A desktop robot arm turns on a base servo, with a ball bearing to take the tipping load. This part joins servo, bearing and turntable on one axis. Heights are from the outer face of the servo's horn, up positive.

- Horn: 20 mm across, 2.5 mm thick, four M2 threads on a 14 mm circle. Its centre screw's head is 5.6 mm across and 2.4 mm high. The servo case starts 4.5 mm below the face.
- Bearing: 50 x 65 x 7 mm, lower face at +2 mm. Its inner ring is 55 mm outside and must be clamped.
- A fixed ring with a 58 mm bore lies from 0 to +2 mm.
- The turntable plate lies on the bearing at +9 mm, held by four M2 screws on a 45 mm circle. Nuts and screw ends hang 6 mm below it, within 12 mm of the axis: four M3, at x = ±5 and y = ±7 mm, where the horn's threads lie on the x and y axes.
- Loads: 1.5 N m tipping, 1.5 N m turning.
- 2,000 a year.

Everything here must share one axis, so I turn the part from 6061 bar and then drill and tap it. A 1.5 mm deep pilot fits over the horn's rim with 0.04 mm play. The boss around it is 24 mm across and stays 3 mm clear of the servo case.

The 50 mm seat is 6.8 mm long against the bearing's 7, so the turntable plate lands on the inner ring and clamps it to the shoulder. That shoulder is 54 mm across: it stays off the outer race and leaves 2 mm to the fixed ring.

A 40 mm pocket, 6.8 mm deep, takes the hanging nuts and screw ends. These ends reach down to +3 mm and the heads of the horn's M2 screws, 4 mm across, rise to +3.6 mm, but they stand 1.5 mm apart sideways. It leaves a 2 mm floor, through which four M2 screws reach the horn, and a 5 mm wall, with the plate's M2 threads in its middle. A 6.5 mm centre hole clears the horn screw's head.

The part in CadQuery (millimetres):

```python
"""Turntable hub. Keeps the base servo's horn and the bearing on one axis. Drawn upside down, the horn's pilot opening on z = 0"""

import math
import cadquery as cq

SHEET = 2
M2, M25, M3, M4 = 2, 2.5, 3, 4
M2_CLOSE = 2.2
PITCH = {M2: 0.4, M25: 0.45, M3: 0.5, M4: 0.7}
TURNTABLE_D = 54
BEARING_BORE = 50
BEARING_W = 7
RACE_SEAT_L = BEARING_W - 0.2  # short, so that the turntable plate's screws clamp the bearing's inner ring
HUB_CIRCLE = 45
HUB_POCKET, HUB_BOSS, HUB_TAP, HUB_CHAMFER = 40, (24, 1.5), 5.5, 0.4
HUB_PILOT_PLAY = 0.04  # round the horn's rim
HORN_D = 20
HORN_CIRCLE = 14
HORN_ACCESS = 6.5


def polar(radius, angle):
    return radius * math.cos(math.radians(angle)), radius * math.sin(math.radians(angle))


def circle_of_four(diameter, start=0):
    return [polar(diameter / 2, start + 90 * k) for k in range(4)]


HUB_SCREWS = circle_of_four(HUB_CIRCLE, 45)
HORN_HOLES = circle_of_four(HORN_CIRCLE)

boss, pilot = HUB_BOSS
flange = cq.Workplane("XY", origin=(0, 0, -pilot)).circle(TURNTABLE_D / 2).extrude(-SHEET)
# k5 seat of the 61810's inner ring
seat = cq.Workplane("XY", origin=(0, 0, -pilot)).circle(BEARING_BORE / 2).extrude(-(SHEET + RACE_SEAT_L))

hub = (
    cq.Workplane("XY")
    .circle(boss / 2)
    .extrude(-pilot)
    .union(flange)
    .union(seat)
    .faces(">Z")
    .workplane(origin=(0, 0, 0))
    .cboreHole(HORN_ACCESS, HORN_D + HUB_PILOT_PLAY, pilot)
)
hub = hub.edges(cq.selectors.RadiusNthSelector(-1)).chamfer(HUB_CHAMFER)
hub = hub.faces("<Z").edges(cq.selectors.RadiusNthSelector(-1)).chamfer(HUB_CHAMFER)
hub = hub.faces(">Z").edges(cq.selectors.RadiusNthSelector(0)).chamfer(HUB_CHAMFER)

hub = hub.faces(">Z").workplane(origin=(0, 0, 0)).pushPoints(HORN_HOLES).hole(M2_CLOSE)
hub = hub.faces("<Z").workplane(origin=(0, 0, 0)).hole(HUB_POCKET, RACE_SEAT_L)
hub = (
    hub.faces("<Z")
    .workplane(origin=(0, 0, 0))
    .pushPoints(HUB_SCREWS)
    .cboreHole(M2 - PITCH[M2], M2, HUB_TAP)
)

result = hub
```
